The last link of a prosthetic little finger turns 90° on a 3 mm pin in a fork that opens 10.9 mm. From that pin, a soft silicone tip begins 29 mm ahead and 1 mm lower, bent 12° toward the palm; it is 20 mm long, and 14 mm wide and 12 mm high at its root. A return spring on a sleeve, 6.7 mm across and 5.8 mm long, shares the pin and pushes on this link with a 9 mm leg. The 0.8 mm closing cord arrives 4 mm below the pin through a steel mouth 3 mm thick, and ends in this link. Here the clinic sets the cord's length with hand tools. A hard grip pulls the cord with 160 N. The tip must be replaceable. Expect sweat and rain, and 300 pieces a year.

Holding a slippery cord is the main problem. A screw alone would have to clamp 160 N. So the belly has a sunk bollard, 6 mm across and 2.7 mm high, with room for three turns. At a friction of 0.1 they cut the pull to 160 / e^1.9 = 24 N. An insert in the bollard takes an M2.5 clamp screw, whose 8 mm washer covers the turns and clamps the cord's tail, and a 1.2 mm eye leads to a well for a stopper knot.

The tongue is 10.2 mm wide with a 6.2 mm slot for the spring. That leaves two cheeks of 2 mm, which bear 160 / (2 × 3.1 × 2) = 13 MPa on the pin.

In front, a 17 mm peg backs the soft tip. Its bead is 9.6 mm wide, ahead of an 8 mm neck, so the tip snaps on and pulls off. Sintered PA12 forms these pockets without a mould; the pin's bore is reamed to run free.

CAD program (CadQuery, mm):

```python
"""Little end segment."""

import math
import cadquery as cq

PRESS = 0.06
LEAD_IN = 0.3
JOINT_TRAVEL = 90  # every digit joint, stop to stop
BACK_END = 6.5
BELLY_END = 7.8
SHOULDER_R, BELLY_R, SEAM = 3.8, 4.5, 0.4
WIDTH, END = 14, 29  # of the little finger's end segment
HINGE_R, HINGE_W, GAP = 4.4, 10.2, 0.35  # the middle joint's tongue
PIN_D = 3
PIN_PLAY = 0.1
TIP_DROP, TIP_BEND = 1, 12
TIP_SKIN = (0, 14, 6, 6)  # where the soft tip meets the segment
TIP_PEG = [(0, 8, 3.2, 3.2), (3.4, 8, 3.2, 3.2), (4, 9.6, 4, 4), (5, 9.6, 4, 4), (17, 5, 2.6, -0.2)]
TIP_ROUND, TIP_SEAM = 0.42, 0.4  # a section's corner radius, as a share of its height; the rounded edge where the tip meets its segment
COIL_WIRE, COIL_R, COIL_ROOM = 0.7, 3, 6.2
LEG_L, COIL_ROOM_R = 9, 3.6
CORD_BORE = 2.4
JOINT_ARM = 4
FERRULE_D, FERRULE_L, FERRULE_FLANGE = 3, 3.4, (3.9, 0.8)
FLANGE_ROOM = FERRULE_FLANGE[0] + 0.5  # the counterbore over each ferrule
LIP_R, LIP_TURN = 3, 50  # the trumpet's radius, and the degrees through which that at the flange turns
LIP_BACK = 4.5  # a ferrule's throat lies so much more than the cord's arm from the pin, which sinks its flange behind the shut stop
BOLLARD = (16.5, -1, -4.3)
BOLLARD_D = 6
BOLLARD_H = 2.7
BOLLARD_ROOM, CORD_SQUEEZED = 8.5, 0.4
KNOT_AT, KNOT_WELL, KNOT_EYE = (7.4, 25), (3.4, 2), 1.2  # distance and bearing from the bollard; the well's diameter, and its depth under the eye
END_RISE, END_VEER = 12, 20  # degrees up and across from the last ferrule to the foot of the bollard


def polar(radius, angle):
    return radius * math.cos(math.radians(angle)), radius * math.sin(math.radians(angle))


def cross_bar(radius, y0, y1):
    """A cylinder on the Y axis."""
    plane = cq.Plane(origin=(0, min(y0, y1), 0), xDir=(-1, 0, 0), normal=(0, 1, 0))
    return cq.Workplane(plane).circle(radius).extrude(abs(y1 - y0))


def cylinder(radius, length, place):
    """A cylinder along the Z axis of its place; a negative length goes down."""
    return cq.Workplane("XY").circle(radius).extrude(length).val().moved(place)


def finger_section(x, width, back, belly, shoulder=SHOULDER_R, under=BELLY_R):
    """Flat back, round shoulders and a rounder belly."""
    half = width / 2
    return (
        cq.Workplane("YZ", origin=(x, 0, 0))
        .moveTo(half - under, -belly)
        .threePointArc((half - under + under * math.sqrt(0.5), under - belly - under * math.sqrt(0.5)), (half, under - belly))
        .lineTo(half, back - shoulder)
        .threePointArc((half - shoulder + shoulder * math.sqrt(0.5), back - shoulder + shoulder * math.sqrt(0.5)), (half - shoulder, back))
        .lineTo(shoulder - half, back)
        .threePointArc((shoulder - half - shoulder * math.sqrt(0.5), back - shoulder + shoulder * math.sqrt(0.5)), (-half, back - shoulder))
        .lineTo(-half, under - belly)
        .threePointArc((under - half - under * math.sqrt(0.5), under - belly - under * math.sqrt(0.5)), (under - half, -belly))
        .close()
        .val()
    )


def tip_section(x, width, back, belly):
    return finger_section(x, width, back, belly, *[TIP_ROUND * (back + belly)] * 2)


def leg_pocket():
    """Room for a spring's leg, ahead of the pin. The leg bears on its roof"""
    return cq.Workplane("XY", origin=(0, 0, COIL_R + COIL_WIRE / 2 - 2)).box(
        LEG_L + 0.8, COIL_ROOM, 2, centered=(False, True, False)
    )


THROAT_DEPTH = polar(LIP_R, LIP_TURN)[1] - FERRULE_FLANGE[1]


def ferrule_room():
    """A ferrule's seat with its lead-in, and the counterbore through which it is pressed home"""
    seat, wide = (FERRULE_D - PRESS) / 2, FLANGE_ROOM / 2
    return (
        cq.Workplane("XZ")
        .polyline([(0, -FERRULE_L - 0.3), (seat, -FERRULE_L - 0.3), (seat, -0.15), (seat + 0.15, 0), (wide, 0), (wide, 7), (0, 7)])
        .close()
        .revolve(360, (0, 0, 0), (0, 1, 0))
    )


def hinge_cut():
    """All that is taken off at the middle joint to leave a slotted tongue, with a cradle for the spring.
    The square face above the pin is the open stop, and the slanted one below it the shut stop."""
    half, slot = HINGE_W / 2, COIL_ROOM / 2
    x, z = polar(20, -90 - JOINT_TRAVEL / 2)
    cut = (
        cq.Workplane("XZ")
        .polyline([(0, 0), (-x, z), (-20, -20), (-20, 20), (0, 20)])
        .close()
        .extrude(15, both=True)
        .union(cross_bar(COIL_ROOM_R, -slot, slot))
    )
    for side in (1, -1):
        cut = cut.union(cross_bar(HINGE_R + GAP, side * half, side * 15))
        cut = cut.cut(cross_bar(HINGE_R, side * slot, side * half))
    return cut.union(leg_pocket())


def seam_bevel(width):
    """Breaks the edge of the middle joint's seam over the back and both shoulders, down to the hinge's boss."""
    inside = cq.Solid.makeLoft(
        [finger_section(e + SEAM, width + 2 * e, BACK_END + e, BELLY_END, SHOULDER_R + e) for e in (-4 * SEAM, 2 * SEAM)]
    )
    return (
        cq.Workplane("XY")
        .box(4 * SEAM, 2 * width, 2 * BACK_END, centered=(True, True, False))
        .cut(inside)
        .cut(cross_bar(HINGE_R + 0.1, -width, width))
    )


def pin_hole(d, y0, y1):
    """A pin's hole from its mouth at y0, which has a lead-in, to y1."""
    way = math.copysign(1, y1 - y0)
    return (
        cq.Workplane("XY")
        .polyline([(0, y0 - 4 * way), (d / 2 + LEAD_IN, y0 - 4 * way), (d / 2 + LEAD_IN, y0), (d / 2, y0 + LEAD_IN * way),
                   (d / 2, y1), (0, y1 + 0.3 * d * way)])
        .close()
        .revolve(360, (0, 0, 0), (0, 1, 0))
    )


def pos(x, y, z):
    return cq.Location((x, y, z))


def turn(x, y, z):
    """A turn about one axis."""
    return cq.Location((0, 0, 0), (x, y, z))


TIP_SEAT = pos(END, 0, -TIP_DROP) * turn(0, TIP_BEND, 0)
CLAMP = pos(*BOLLARD) * turn(180, 0, 0)
TAIL = pos(*BOLLARD) * turn(0, 0, KNOT_AT[1]) * pos(0, 0, -CORD_SQUEEZED / 2)  # X is the way of the cord's tail from under the washer to its knot
RUN = pos(JOINT_ARM + LIP_BACK, 0, -JOINT_ARM) * turn(0, -END_RISE, 0)  # the frame of the cord in the ferrule's throat
END_FERRULE = RUN * turn(0, -90, 0) * pos(0, 0, THROAT_DEPTH)  # with its flange toward the joint

segment = cq.Workplane(
    obj=cq.Solid.makeLoft([
        finger_section(-HINGE_R - 0.5, WIDTH, BACK_END, BELLY_END),
        finger_section(END / 2, WIDTH, BACK_END - 0.1, BELLY_END - 0.5),
        tip_section(*TIP_SKIN).moved(TIP_SEAT),
    ])
)
segment = segment.faces(">X").edges().fillet(TIP_SEAM)

# Carries the soft tip, which snaps over its bead, and backs its pad
peg = cq.Solid.makeLoft([tip_section(*row) for row in TIP_PEG], True)
segment = segment.union(peg.moved(TIP_SEAT))

# Middle joint
segment = (
    segment.cut(hinge_cut())
    .cut(seam_bevel(WIDTH))
    .cut(pin_hole(PIN_D + PIN_PLAY, HINGE_W / 2, -WIDTH))
)

# Ferrule, and a straight channel, which the taut cord doesn't touch
cord_bore = cq.Workplane("YZ").circle(CORD_BORE / 2).extrude(BOLLARD_D - 1).val()
segment = segment.cut(ferrule_room().val().moved(END_FERRULE)).cut(
    cord_bore.moved(RUN * pos(1.5, 0, 0) * turn(0, 0, END_VEER))
)

# Bollard
puck = cq.Workplane("XY").circle(BOLLARD_D / 2).extrude(-BOLLARD_H - 1).edges("%CIRCLE").fillet(0.4)
segment = (
    segment.cut(cylinder(BOLLARD_ROOM / 2, 10, CLAMP * pos(0, 0, -BOLLARD_H)))
    .union(puck.val().moved(CLAMP))
    .cut(cylinder(1.75, -5.5, CLAMP))  # M2.5 insert
)

# Knot
segment = segment.cut(cylinder(KNOT_WELL[0] / 2, -10, TAIL * pos(KNOT_AT[0], 0, KNOT_WELL[1]))).cut(
    cylinder(KNOT_EYE / 2, -KNOT_AT[0] / 2, TAIL * pos(KNOT_AT[0], 0, 0) * turn(0, 90, 0))
)

result = segment
```
